A robot's work table runs above a fixed dust cover while its carriage runs below, and this part joins the two round the cover's edges. Heights are from the carriage's top face. The carriage has M4 threads on 26 mm across by 43 mm along the travel, and two 4 mm dowels standing out 4 mm, 10 mm left of the middle and 36 mm fore and aft. The part passes up through a 50 mm wide slot in a casing whose top is at 4.5 mm. The cover is 132 mm wide and fills the height from 17 to 32.5 mm. The table's underside lies at 35 mm, with M4 screws at ±71 mm across and ±35 mm along, and holes for 3 mm dowels at ±71 mm on the middle line. It carries 10 kg up to 50 mm off centre, at 3.6 m/s²; 600 a year.

Its section is the same all along the travel: a keel below, a floor, and two legs past the cover. Milled from a solid 149 x 35 mm bar, two thirds would become chips, so it is a 6063-T6 extrusion cut to 88 mm. Only the keel's underside and the legs' tops are faced, as they set the table's level.

The keel is 44 mm wide, 3 mm clear each side of the slot. The floor lies from 6.5 to 14.5 mm, 2 mm over the casing and 2.5 mm under the cover. Legs 7 mm thick stand 135 mm apart, 1.5 mm off the cover.

With the load off centre one leg carries about 84 N, 49 mm out from the keel. The 8 mm floor then sees 4 MPa and bends about 0.01 mm. The keel has a reamed hole and a slot for the carriage's dowels, and the legs hold two pressed dowels for the table.

CAD program (build123d, mm):

```python
"""Saddle."""

import math
from typing import NamedTuple
from build123d import *

UP = (0, 0, 1)
DOWN = (0, 0, -1)
PITCH = {3: 0.5, 4: 0.7, 5: 0.8, 6: 1.0}  # ISO coarse threads
CLEARANCE = {3: 3.4, 4: 4.5, 5: 5.5, 6: 6.6}
COUNTERBORE = {3: 6.5, 4: 7.5, 5: 9.5, 6: 11}
DOWEL_L, DOWEL_IN, DOWEL_ROOM, DOWEL_LEAD = 10, 6, 1.5, 0.3  # ISO 2338 m6: two locate each joint between table and tool
DOWEL_PLAY = 0.02
DOWEL_SLOT = 1.5
FOOT_H = 20
PLATE_T = 8
DECK = FOOT_H + PLATE_T  # top of the base plate
H_DEEP = 96
RAIL_SEAT = -27


class Guide(NamedTuple):
    length: float
    width: float
    height: float
    pitch: float
    holes: int
    top: float  # of the block, above the rail's seat
    gap: float
    block: tuple  # length over the end caps, length of the steel, width
    bolts: tuple
    bolt_deep: float
    apart: float  # the two blocks


GUIDE_15 = Guide(510, 15, 10, 40, 13, 16, 4, (42.1, 26.7, 32), (20, 25), 4, 43)
CARRIAGE_Z = RAIL_SEAT + GUIDE_15.top  # underside of every carriage
CARRIAGE_T = 8
SADDLE_W, SADDLE_L, SADDLE_LEG, SADDLE_LOW, SADDLE_T, SADDLE_R, KEEL_W = 149, 88, 7, 127.5, 8, 8, 44
KEEL_PITCH, KEEL_DOWELS = (26, 43), [(-10, -36), (-10, 36)]
TABLE_LOW = 156
TABLE_PITCH = (142, 70)
BED_TOP = DECK + H_DEEP
KEEL_LOW = BED_TOP + CARRIAGE_Z + CARRIAGE_T


class Holes(NamedTuple):
    """One row of a hole table: like holes, drilled from the mouths "at" along "way"."""
    at: list
    way: tuple
    d: float
    depth: float
    thread: bool = False
    blind: bool = False
    sink: tuple = None  # counterbore: diameter, depth
    cone: float = 0  # countersink diameter
    ream: bool = False

    @property
    def core(self):
        return self.d - PITCH[self.d] if self.thread else self.d

    @property
    def drilled(self):
        return self.depth + 3 * PITCH[self.d] if self.thread and self.blind else self.depth

    def mouths(self, down=0):
        return [Location(Plane(Vector(p) + Vector(self.way) * down, z_dir=-Vector(self.way))) for p in self.at]

    def seats(self):
        """Where the screws' heads bear."""
        return self.mouths(self.sink[1] if self.sink else 0)


def tapped(at, way, size, depth, blind=True):
    return Holes(at, way, size, depth, thread=True, blind=blind)


def clear(at, way, size, depth, sink=0):
    return Holes(at, way, CLEARANCE[size], depth, sink=(COUNTERBORE[size], sink) if sink else None)


def dowel_seats(at, way, d, room=DOWEL_ROOM):
    """Reamed holes that dowels are pressed into."""
    return Holes(at, way, d, DOWEL_IN + room, blind=True, cone=d + 2 * DOWEL_LEAD, ream=True)


def register(at, way, d):
    """What goes over two dowels: a reamed hole, and a slot that points at it."""
    return Holes(at, way, d + DOWEL_PLAY, DOWEL_L - DOWEL_IN + DOWEL_ROOM, blind=True, cone=d + 2 * DOWEL_LEAD, ream=True)


def grid(pitch, count=(2, 2), about=(0, 0)):
    return [(about[0] + pitch[0] * (i - (count[0] - 1) / 2), about[1] + pitch[1] * (j - (count[1] - 1) / 2)) for i in range(count[0]) for j in range(count[1])]


def at_z(z, points):
    return [(x, y, z) for x, y in points]


def outline(corners):
    """A face from its corners (x, y) or (x, y, radius)."""
    edges, ends = [], []
    for k, (x, y, *radius) in enumerate(corners):
        here = Vector(x, y)
        a, b = ((Vector(corners[n % len(corners)][:2]) - here).normalized() for n in (k - 1, k + 1))
        r, half = sum(radius), math.radians(a.get_angle(b)) / 2
        ends.append((here + a * (r / math.tan(half)), here + b * (r / math.tan(half))))
        if r:
            edges.append(Edge.make_three_point_arc(ends[-1][0], here + (a + b).normalized() * (r / math.sin(half) - r), ends[-1][1]))
    edges += [Edge.make_line(ends[k - 1][1], ends[k][0]) for k in range(len(ends)) if (ends[k - 1][1] - ends[k][0]).length > 1e-6]
    face = Face(Wire(edges))
    return face if face.normal_at().Z > 0 else -face


def mirrored(half):
    """The corners of a symmetric outline from those at +x."""
    return half + [(-x, *rest) for x, *rest in reversed(half)]


def turned(profile):
    """A solid of revolution about z from corners (radius, z)."""
    with BuildPart() as solid:
        with BuildSketch(Plane.XZ):
            add(outline(profile))
        revolve(axis=Axis.Z)
    return solid.part


def drill(*rows):
    """Cuts rows of a hole table into the part that is being built."""
    for row in rows:
        mouth = [(row.sink[0] / 2, 0), (row.sink[0] / 2, -row.sink[1]), (row.d / 2, -row.sink[1])] if row.sink else \
            [(row.cone / 2, 0), (row.d / 2, (row.d - row.cone) / 2)] if row.cone else [(row.d / 2, 0)]
        pilot = [(row.core / 2, -row.depth), (row.core / 2, -row.drilled)] if row.drilled > row.depth else []
        cutter = turned([(0, 0), *mouth, (row.d / 2, -row.depth), *pilot, (0, -row.drilled)])
        with Locations(*row.mouths()):
            add(cutter, mode=Mode.SUBTRACT)


def cut_registers(*rows):
    """Cuts the hole and the slot of each register into the part that is being built."""
    for row in rows:
        hole, far = map(Vector, row.at)
        with BuildPart() as cutter:
            with BuildSketch(Plane(far, x_dir=far - hole, z_dir=row.way)):
                SlotCenterToCenter(DOWEL_SLOT, row.d)
            extrude(amount=row.depth)
        add(cutter.part, mode=Mode.SUBTRACT)
        drill(row._replace(at=row.at[:1]))


SADDLE_H, KEEL_H = TABLE_LOW - KEEL_LOW, SADDLE_LOW - KEEL_LOW
SADDLE_SECTION = mirrored([(KEEL_W / 2, 0), (KEEL_W / 2, KEEL_H, 1), (SADDLE_W / 2, KEEL_H, SADDLE_R), (SADDLE_W / 2, SADDLE_H),
                           (SADDLE_W / 2 - SADDLE_LEG, SADDLE_H), (SADDLE_W / 2 - SADDLE_LEG, KEEL_H + SADDLE_T, 3)])
SADDLE_HOLES = [clear(at_z(KEEL_H + SADDLE_T, grid(KEEL_PITCH)), DOWN, 4, KEEL_H + SADDLE_T, sink=4.5), tapped(at_z(SADDLE_H, grid(TABLE_PITCH)), DOWN, 4, 9)]
TABLE_DOWELS = grid(TABLE_PITCH, (2, 1))
KEEL_REGISTER = register(at_z(0, KEEL_DOWELS), UP, 4)
SADDLE_SEATS = dowel_seats(at_z(SADDLE_H, TABLE_DOWELS), DOWN, 3)

with BuildPart() as saddle:
    with BuildSketch(Plane.XZ):
        add(outline(SADDLE_SECTION))
    extrude(amount=SADDLE_L / 2, both=True)
    drill(*SADDLE_HOLES, SADDLE_SEATS)
    cut_registers(KEEL_REGISTER)

result = saddle.part
```
